The face side of a toy robot's head holds a speaker and a glued-on mask, and closes round the body's neck. Coordinates in mm: x right, y forward from the head's seam, z up from the floor.

- Back half: same outline at y 0, 85 across, top at z 182, ears to x ±48.9 at z 130. Four 2.3 mm tapping screws at (±28.6, 163.7) and (±33.2, 119.8) draw it against y 4.0; it has a groove for a seam lip.
- Neck: radius 38.2, with a flange of radius 39.8, 2 thick, at z 101.4, and a gap 3.2 wide in front. The head must not turn.
- Speaker: 28 across, rim 2.5 deep, front face at y 17, centre z 159; sound leaves forward.
- Mask: two 1.9 pegs at x ±19, z 128.
- A child may pull an ear with 67 N.
- 100,000 a year, used indoors.

Apart from the mask, everything this half holds goes in from behind, so it is one ABS moulding pulled along y, with a 1.6 mm wall, and 1.5 mm at the ears.

The speaker drops into a ring with a 28.3 mm mouth and comes to rest on four short ribs at y 17, where it is glued, since the ring is open behind. Three slots, each 1.4 mm wide, let the sound out through the forehead and keep fingers off the cone.

Four bosses, 4.6 mm at the tip, end at y 4.0 and take the screws. Their holes narrow with depth, so the core pins release. A lip 0.7 mm thick and 1 mm high lines up the seam. It stops short of the ears and the neck, where the outline changes.

Two ridges inside the lower edge form the groove for the neck's flange, so the neck needs no screws of its own. A 3 mm key in the flange's gap stops the head turning. The hold on a pulled ear is to be tested.

The model, in CadQuery:

```python
"""Head front."""

import math
import cadquery as cq

WALL, THIN = 1.6, 1.5  # walls of the head and of its ears
RIB_DRAFT = 0.7
ROOT = 0.4
FAR = 46  # beyond the shells in y
PILOT = 1.8
BOSS = 4.6
HEAD = ((0, 182), (14, 180.6), (27, 175.6), (35.3, 167.5), (40.6, 155), (42.5, 139), (42.5, 118), (41.7, 98), (41, 86))
SEAM_Z, SEAM_R = 97.4, 118  # the head's rim: its height at the ears, and the arc on which it dips
LIP, LIP_HIGH = 0.8, 1.0
EAR_Z, EAR_ROOT, EAR_BOW, EAR_BLEND = 130, 33, 2.6, 0.8
EAR = ((0, 48.9, 11.2, 4.6), (3, 48, 11, 4.4), (5.5, 45.8, 10.8, 3.4), (7.8, 41.4, 10.6, 2))  # y, reach in x, half height, corner
WELLS = [(s * x, z) for x, z in ((28.6, 163.7), (33.2, 119.8)) for s in (1, -1)]
HEAD_JOINT = 4.0
NECK_R, FLANGE_R, FLANGE_Z, FLANGE_T, NECK_KEY = 38.2, 39.8, 101.4, 2.0, 3.0
MASK_PEGS, MASK_PEG = [(-19, 128), (19, 128)], 2.0
SPEAKER_D, SPEAKER_Z, SPEAKER_Y, SPEAKER_RIM = 28, 159, 17.0, 2.5
GRILLE = ((161.5, 20), (165, 16), (168.5, 9))  # height and length of each sound slot


def tan(degrees):
    return math.tan(math.radians(degrees))


def rounds(places, y0, y1, d, draft):
    """Posts or holes along y: d across at y0, and wider by the draft toward y1."""
    high = y1 - y0
    cones = [
        cq.Solid.makeCone(d / 2, d / 2 + high * tan(draft), high, cq.Vector(x, y0, z), cq.Vector(0, 1, 0))
        for x, z in places
    ]
    return cq.Workplane(obj=cq.Compound.makeCompound(cones))


def pilots(places, mouth, bottom, d=PILOT):
    """Cored holes for tapping screws, which narrow from their mouth."""
    return rounds(places, mouth, bottom, d + 0.1, -RIB_DRAFT)


def ribs(places, y0, y1, wide, high, draft=RIB_DRAFT):
    """Ribs or pockets along y: wide by high at y0, and larger by the draft toward y1."""
    grow = 2 * (y1 - y0) * tan(draft)
    return (
        cq.Workplane("XZ", origin=(0, y1, 0))
        .pushPoints(places)
        .rect(wide + grow, high + grow)
        .extrude(y1 - y0, taper=draft)
    )


def meridian(inset):
    """The outline between the axis and the head's profile, drawn in by inset."""
    profile = [cq.Vector(x, z) for x, z in HEAD]
    line = cq.Edge.makeSpline(profile, [cq.Vector(1, 0), profile[-1] - profile[-2]])
    points = []
    for k in range(21):
        p, t = line.positionAt(k / 20), line.tangentAt(k / 20)
        points.append((p.x + inset * t.y, p.y - inset * t.x))
    points[0] = (0, points[0][1])
    tangents = [(t.x, t.y) for t in (line.tangentAt(0), line.tangentAt(1))]
    return cq.Workplane("XZ").spline(points, tangents=tangents).lineTo(0, points[-1][1]).close()


def capsule(inset=0.0):
    return meridian(inset).revolve(180, (0, 0, 0), (0, 1, 0))


def under_seam():
    """All that lies under the head's rim, which dips from the ears to the back and to the front."""
    return cq.Workplane("YZ").moveTo(0, SEAM_Z - SEAM_R).circle(SEAM_R).extrude(70, both=True)


def ears(inset=0.0):
    sections = []
    for y, reach, half, corner in EAR:
        reach, half, corner = reach - inset, half - inset, max(corner - inset, 0.6)
        section = (
            cq.Workplane("XZ", origin=(0, y * (1 - inset / 7), 0))
            .moveTo(reach - EAR_BOW, EAR_Z + half)
            .lineTo(EAR_ROOT, EAR_Z + half)
            .lineTo(EAR_ROOT, EAR_Z - half)
            .lineTo(reach - EAR_BOW, EAR_Z - half)
            .threePointArc((reach, EAR_Z), (reach - EAR_BOW, EAR_Z + half))
            .close()
        )
        sections.append(section.val().fillet2D(corner, section.vertices(">X").vals()))
    return cq.Workplane(obj=cq.Solid.makeLoft(sections)).mirror("YZ", union=True)


def head_shell():
    """Half of the head with its ears, and the groove that takes the neck's flange."""
    shell = capsule().cut(under_seam())
    shell = shell.edges().filter(lambda e: e.Center().z < SEAM_Z - 1).fillet(1.0)
    shell = shell.union(ears())
    shell = (
        shell.faces("%REVOLUTION")
        .edges()
        .filter(lambda e: abs(e.Center().z - EAR_Z) < EAR[0][2] + 1 and e.Center().y > 0.5)
        .fillet(EAR_BLEND)
    )
    shell = shell.cut(capsule(WALL)).cut(ears(THIN))
    for s in (1, -1):
        z = FLANGE_Z + s * (FLANGE_T / 2 + 0.05)
        groove = (
            cq.Workplane("XZ")
            .polyline([
                (NECK_R + 0.2, z + s * 0.25),
                (FLANGE_R + 1, z - s * 0.15),
                (FLANGE_R + 1, z + s * 1.7),
                (NECK_R + 0.2, z + s * 1.3),
            ])
            .close()
            .revolve(180, (0, 0, 0), (0, 1, 0))
        )
        shell = shell.union(groove)
    return shell


def head_lip(outer, inner):
    """The lip along the head's seam, between two depths in the wall; it stops at the ears and the neck."""
    gaps = [
        cq.Workplane("XY").box(2 * FAR, 10, 26 + 2 * (WALL - inner)).translate((0, 0, z)).val()
        for z in (EAR_Z, SEAM_Z - 5)
    ]
    lip = cq.Face.makeFromWires(meridian(outer).val())
    lip = lip.cut(cq.Face.makeFromWires(meridian(inner).val())).cut(*gaps)
    lip = lip.fuse(lip.mirror("YZ")).clean()
    return cq.Workplane("XZ").newObject(lip.Faces()).extrude(LIP_HIGH)


def grille():
    slots = cq.Workplane("XZ", origin=(0, SPEAKER_Y + 3, 0))
    for z, length in GRILLE:
        slots = slots.pushPoints([(0, z)]).slot2D(length, 1.4)
    return slots.extrude(-20)


def make_head_front():
    speaker, back = [(0, SPEAKER_Z)], SPEAKER_Y - SPEAKER_RIM
    posts = (
        rounds(speaker, back, FAR, SPEAKER_D + 2.5, RIB_DRAFT)
        .cut(rounds(speaker, back, FAR, SPEAKER_D + 0.3, -RIB_DRAFT))
        .union(rounds(WELLS, HEAD_JOINT, FAR, BOSS, RIB_DRAFT))
        .intersect(capsule(WALL / 2))
    )
    part = head_shell().union(posts)
    # the roots of the posts on the inside of the wall
    part = (
        part.edges()
        .filter(lambda e: e.Center().y > back + 1 and e.Center().z > FLANGE_Z + 5 and e.geomType() != "LINE")
        .fillet(ROOT)
    )
    seat = (
        ribs([(s * (SPEAKER_D / 2 - 0.4), SPEAKER_Z) for s in (1, -1)], SPEAKER_Y, FAR, 2, 1.1)  # the speaker's seat
        .union(ribs([(0, SPEAKER_Z + s * (SPEAKER_D / 2 - 0.4)) for s in (1, -1)], SPEAKER_Y, FAR, 1.1, 2))
        .union(ribs([(0, FLANGE_Z)], NECK_R + 0.4, FAR, NECK_KEY, FLANGE_T + 1, 0))
        .intersect(capsule(WALL / 2))
    )
    pegs = (
        cq.Workplane("XZ", origin=(0, FAR, 0))
        .pushPoints(MASK_PEGS)
        .circle((MASK_PEG + 0.1) / 2)
        .extrude(FAR - 30)
    )
    return (
        part.union(seat)
        .union(head_lip(LIP + 0.1, WALL))
        .cut(pilots(WELLS[:2], HEAD_JOINT, 18.5))
        .cut(pilots(WELLS[2:], HEAD_JOINT, 21))
        .cut(pegs)
        .cut(grille())
    )


result = make_head_front()
```
